The drone's legs are carbon tubes, 25 mm outside and 22 mm inside, that push up into a socket and are held by a cross pin. The top of the tube needs backing from inside, and that is this part.

From the tube's top end: the socket's shoulder is a ring with an 18 mm hole, and it takes the landing push of 350 N. The tube's 5 mm cross hole for the 4 mm pin is at 38.25 mm. A guide block surrounds the tube from 33 to 43 mm. Standing on two feet puts 56 N m of bending into the leg at the pin, in the pin's own direction, so the hole lies where the stress is highest. The part stays in the tube for life. 120 a year.

A cross hole at the most stressed place in a 1.5 mm wall is the problem, so the plug has to share the bending there. It is a 6061 tube, turned to 21.7 mm outside, which leaves 0.15 mm of glue all round. The bore is 16 mm.

At the hole, its section modulus is about 473 mm³. Even if it took all 56 N m alone, it would see about 118 MPa, under half of yield.

The plug is also wider than the shoulder's 18 mm hole. Its end therefore bears on the shoulder beside the tube's, and roughly doubles the area that takes the landing push.

It is 55 mm long and flush with the tube's top, so it carries on 12 mm below the guide block. The 5 mm cross hole goes through both walls in line with the tube's.

The part in FreeCAD (millimetres):

```python
"""Leg plug."""

import FreeCAD as App
import Part
from FreeCAD import Vector

LEG_D, LEG_WALL = 25, 1.5
BLOCK_PITCH = 36
BLOCK_T = 10
LEG_SOCKET_DEPTH = 7
LEG_PIN_HOLE, LEG_PIN_OFF = 5, 0.25  # toward the foot: room for the pin above and for its ball below
PLUG_D, PLUG_BORE, PLUG_LENGTH = LEG_D - 2 * LEG_WALL - 0.3, 16, 55
LEG_TOP = BLOCK_T / 2 - LEG_SOCKET_DEPTH
PIN_DEPTH = BLOCK_PITCH - LEG_TOP + LEG_PIN_OFF

outside = PLUG_D
bore = PLUG_BORE
length = PLUG_LENGTH

tube = Part.makeCylinder(outside / 2, length)
tube = tube.cut(Part.makeCylinder(bore / 2, length + 2, Vector(0, 0, -1)))
tube = tube.cut(Part.makeCylinder(LEG_PIN_HOLE / 2, 2 * outside, Vector(-outside, 0, PIN_DEPTH), Vector(1, 0, 0)))

result = tube
Part.show(result)
```
